- One toothed jaw of a toy deep-sea fish that snaps upward out of a reef.
- Datum: a 4 mm peg near the end of the link that carries the jaw, mouth open; x to the right, y up.
- Link: 14.5 mm wide, rising to the right at 41.5° and ending 9.5 mm past the peg. The jaw sits on its flat back face, where the peg stands out 1.2 mm.
- To bite, the link turns 19.5° anticlockwise. The other jaw, in a layer further forward, then has its tip 1 mm left of this peg and 67 mm above it. The two must overlap slightly.
- Open, this jaw's tip must stand well to the right, for a wide mouth.
- Force at the tip: 2 N in play, 11 N if forced. Fingers will get in the way.
- Bright colour on the front; 20,000 a year.

Fingers get between these teeth, so I want a light jaw that gives. It is 1 mm card, printed and cut in one stroke of a steel-rule die. The die follows a fine tooth line at no extra cost per piece, and the teeth have 0.3 mm radii.

The jaw stands about 63 mm above the peg at its innermost tip, and 19 mm to its right when open. Turned 19.5°, that tip comes to 3 mm left of the peg, so it passes the other jaw's tip by about 2 mm and the mouth looks shut.

A tongue, 14 mm wide, runs from the 4 mm peg hole down the back of the link, which hides it. With the card above it, it is the seat for an adhesive pad of 12 × 24 mm, which starts at the link's end. The peg sets the position, but not the angle, and 2° out would put the tip 2.3 mm off, which is the whole overlap. A printed outline of the link's end to stick the jaw by would show those 2° as only 0.2 mm. So a second hole, 9.4 mm across, fits over the 9 mm head of the link's middle peg, 21.5 mm from the first, and the head can still turn in it. With the 0.1 mm that this peg can shift in the link, the tongue can be 0.3 mm out there. That is 0.8°, or 0.9 mm at the tip, and leaves about 1 mm of overlap.

Forced with 11 N, the card sees about 11 × 37 = 407 N mm where it is 21 mm wide: some 6 MPa in its plane. Sideways buckling needs a trial. So does the pad, which must keep the jaw from turning on its peg: the second hole has play, and I don't count on it for strength. With the mouth shut and forced, the pad takes 11 × 65 = 715 N mm, on some 275 mm² at a mean 7.6 mm from the peg. That is 0.34 MPa in shear, a little over half of the 0.6 MPa that a good double-sided pad bears; in play it is 0.06 MPa.

The model, in build123d:

```python
"""Lower jaw, seen from the front with the mouth open. The origin is not the datum peg: that is JAW_PEGS[1], at x 109.1, y 100.7."""

from math import cos, radians, sin
from build123d import *

CARD = 1
PEG_D = 4
LINK_PITCH = 21.5
LINK_OPEN = 41.5
SCISSOR_AT = (93, 58)  # middle crossing of the scissor linkage whose last two links carry the jaws
LOWER_JAW_BACK = ((122.5, 87), (128, 96.5), (131, 108), (132.5, 123), (135.5, 137), (136.5, 151), (135.5, 161), (132.5, 165.5), (130, 164))
LOWER_TEETH = ((128, 163.5), (128.5, 161), (126, 160), (126.5, 157.5), (124, 157), (124.5, 154), (121.5, 153), (122.5, 150), (119, 149), (120, 145), (115.5, 144),
               (118, 139.5), (112.5, 139), (115.5, 133.5), (109, 132.5), (112, 127), (105, 126.5), (108, 120.5), (101.5, 121), (104.5, 115.5), (98, 116), (100.5, 110.5),
               (95, 110.5), (97, 106.5), (95, 104))
TONGUE_W = 14  # behind the link, which hides it
HEAD_D, HEAD_PLAY = 9, 0.4  # the head of the link's middle peg turns in the tongue, and sets the jaw's angle
TOOTH_R = 0.3


def polar(length, angle):
    return Vector(length * cos(radians(angle)), length * sin(radians(angle)))


def scissor(rear, front):
    """A place of the scissor, so far from its middle crossing along the rear links and along the front links."""
    return Vector(SCISSOR_AT) + polar(rear, LINK_OPEN) + polar(front, 180 - LINK_OPEN)


JAW_PEGS = scissor(LINK_PITCH, 2 * LINK_PITCH), scissor(2 * LINK_PITCH, LINK_PITCH)


def hole(d):
    Circle(d / 2, mode=Mode.SUBTRACT)


with BuildPart() as part:
    with BuildSketch():
        with BuildLine():
            Spline(*LOWER_JAW_BACK)
            FilletPolyline(LOWER_JAW_BACK[-1], *LOWER_TEETH, LOWER_JAW_BACK[0], radius=TOOTH_R)
        make_face()
        with Locations(scissor(1.5 * LINK_PITCH, LINK_PITCH)):  # halfway between the two pegs
            SlotCenterToCenter(LINK_PITCH, TONGUE_W, rotation=LINK_OPEN)
        with Locations(JAW_PEGS[1]):
            hole(PEG_D)
        with Locations(scissor(LINK_PITCH, LINK_PITCH)):
            hole(HEAD_D + HEAD_PLAY)
    extrude(amount=CARD)

result = part.part
```
